The front of a vertical belt axis is open and needs covering against dust and fingers. It's the face that the operator sees.

Take the front faces of the two end caps as z = 0 and the axis's lower end as x = 0, in mm. The axis is 309 long. Each cap offers two M3 threads at y ±20: x 4 on the lower, x 305 on the upper. Button-head screws, 1.65 high, go in from the front.

Two carriage arms run along the sides with their inner faces at y ±39. A plate joins them in front, its back at z 6, and it passes over the lower screws. Behind, the nearest moving part is 19 away.

Someone may push on the middle with a hand, say 50 N. Indoor use; 300 a year.

What decides the thickness is the plate that passes in front. Sheet of 3 mm plus a 1.65 mm screw head leaves 1.35 mm to it.

Stiffness agrees with that. A hand pushing with 50 N on the middle of a 301 mm span gives 33 MPa and bends the sheet about 2.4 mm, far from the parts 19 mm behind.

The width is 76 mm, which leaves 1 mm to each arm. A wider sheet would shut out more dust but leave less for scatter in assembly. The length is the full 309 mm, flush with both caps, with 1 mm corners and four 3.4 mm holes.

I use 5052 sheet, laser-cut and flat: edges bent back would clear the arms too, but the sheet is stiff enough without them. The edges are broken on both faces, since the sheet is handled whenever the axis is serviced, and it is anodised for an even look.

The part in build123d (millimetres):

```python
"""Z cover. The axis's lower end is at x = -116 here, not at 0; the caps' front faces are at z = 0."""

from collections import namedtuple
from build123d import *

Z_ENDS = (-108, 185)
Z_CAP_T = 8
Z_COVER_W = 76
Z_COVER_T = 3
Z_COVER_SCREWS = 40
CLEAR = {3: 3.4, 4: 4.5, 5: 5.5, 6: 6.6}
DOWN = (0, 0, -1)
CUT = Mode.SUBTRACT
STANDING = (Align.CENTER, Align.CENTER, Align.MIN)
Feature = namedtuple("Feature", "kind size at way depth more")
hole_table = []


def grid(dx, dy, x=0, y=0):
    """The four corners of a hole pattern."""
    return [(x + i * dx / 2, y + j * dy / 2) for i, j in ((-1, -1), (1, -1), (1, 1), (-1, 1))]


def pair(spacing, middle=0):
    return middle - spacing / 2, middle + spacing / 2


def level(points, z):
    return [(x, y, z) for x, y in points]


def patch(xs, ys, mode=Mode.ADD, r=0):
    """A rectangle of a sketch, between two x and two y."""
    with Locations((sum(xs) / 2, sum(ys) / 2)):
        w, h = abs(xs[1] - xs[0]), abs(ys[1] - ys[0])
        RectangleRounded(w, h, r, mode=mode) if r else Rectangle(w, h, mode=mode)


def rod(d, points, way, length, mode=Mode.ADD):
    with Locations(*[Plane(p, z_dir=way).location for p in points]):
        Cylinder(d / 2, length, align=STANDING, mode=mode)


def noted(kind, size, points, way, depth, **more):
    hole_table.extend(Feature(kind, size, tuple(p), tuple(way), depth, more) for p in points)


def drilled(d, points, way, depth, kind="drill"):
    """A hole through a wall of that depth; kind: drill, ream, bore, flat for a flat-bottomed one, or seat for one bored to a shoulder."""
    rod(d, points, way, depth, CUT)
    noted(kind, d, points, way, depth)


Z_COVER_HOLES = grid(Z_ENDS[1] - Z_ENDS[0] + Z_CAP_T, Z_COVER_SCREWS, sum(Z_ENDS) / 2)

with BuildPart() as cover:
    with BuildSketch():
        patch((Z_ENDS[0] - Z_CAP_T, Z_ENDS[1] + Z_CAP_T), pair(Z_COVER_W), r=1)
    extrude(amount=Z_COVER_T)
    drilled(CLEAR[3], level(Z_COVER_HOLES, Z_COVER_T), DOWN, Z_COVER_T)

result = cover.part
```
